Inside a crawler's track frame lies a heavy recoil spring, 164 mm across, which shortens by up to 40 mm under blows. Design the plate that cradles it and ties the frame's two walls. Two go in each frame, 400 a year in all.

Datum is the spring's axis. The frame is an inverted channel: walls 115 mm to each side, roof 86 mm above, inner bend radius 15 mm. The soles' top faces lie 101 mm below. Outside one wall a 10 mm beam web is welded on; its middle plane may be 10 mm off this plate's. When the machine turns on the spot, the beam pulls or pushes the wall with 12 kN.

A roller turns close by: flanges 142 mm across, 67 to 76 mm from the middle, axis 145 mm below the spring's and 55 mm from the plate's face. Mud gets in.

This plate does two jobs, so it fills the channel from wall to wall: 230 mm wide and 187 mm high, with 20 mm snipes that clear the roof's bends. It is laser cut from S355 and welded in.

The thickness is 20 mm. With the web 10 mm off centre, a 10 mm plate would meet it only edge to edge; this one still overlaps it by 5 mm.

The hole is 170 mm, 3 mm clear of the spring all round. A full ring would leave a 1 mm strip under the roof, so the top is cut open 90 mm wide and the roof closes the cradle. Below the hole 16 mm of steel remains. If roof and foot share the 12 kN, that strip bears 6,000 / (16 × 20) = 19 MPa.

At the foot the roller's flanges would just touch the plate, so two notches, 20 mm wide and 14 mm high, let them pass.

CAD program (CadQuery, mm):

```python
"""Spring guide. A cradle that ties the two walls; the channel's roof closes it."""

import cadquery as cq

ENDS = (-1, 1)  # of a symmetric thing
IDLER_Z = 304
FRAME_W = 250
FRAME_T = 10
FRAME_TOP = 400
HEAVY_T = 20
SOLE_Z = 188
SOLE_T = 15
SOLE_IN = 81
SOLE_TOP = SOLE_Z + SOLE_T
WALL_IN = FRAME_W / 2 - FRAME_T
SPRING_GUIDE_D = 170
SPRING_GUIDE_MOUTH = 90
FLANGE_NOTCH = (20, 14)  # in the guides' feet, for the rollers' flanges
CORNER_SNIPE = 20  # clears the bend


def inner_plate(thickness, hole):
    """A plate across the channel, Y up; the spring's axis, at the height IDLER_Z, runs through the origin, and the foot is level with the soles' tops."""
    top, foot = FRAME_TOP - FRAME_T - IDLER_Z, SOLE_TOP - IDLER_Z
    return (
        cq.Workplane("XY", origin=(0, foot, 0))
        .box(2 * WALL_IN, top - foot, thickness, centered=(True, False, False))
        .edges("|Z")
        .edges(">Y")
        .chamfer(CORNER_SNIPE)
        .cut(cq.Workplane("XY").circle(hole / 2).extrude(thickness))
    )


mouth = cq.Workplane("XY").box(
    SPRING_GUIDE_MOUTH, SPRING_GUIDE_D, HEAVY_T, centered=(True, False, False)
)
notches = (
    cq.Workplane("XY")
    .pushPoints([(e * (SOLE_IN - FLANGE_NOTCH[0] / 2), SOLE_TOP - IDLER_Z) for e in ENDS])
    .rect(FLANGE_NOTCH[0], 2 * FLANGE_NOTCH[1])
    .extrude(HEAVY_T)
    .edges("|Z")
    .fillet(6)
)
guide = inner_plate(HEAVY_T, SPRING_GUIDE_D).cut(mouth).cut(notches)

result = guide
```
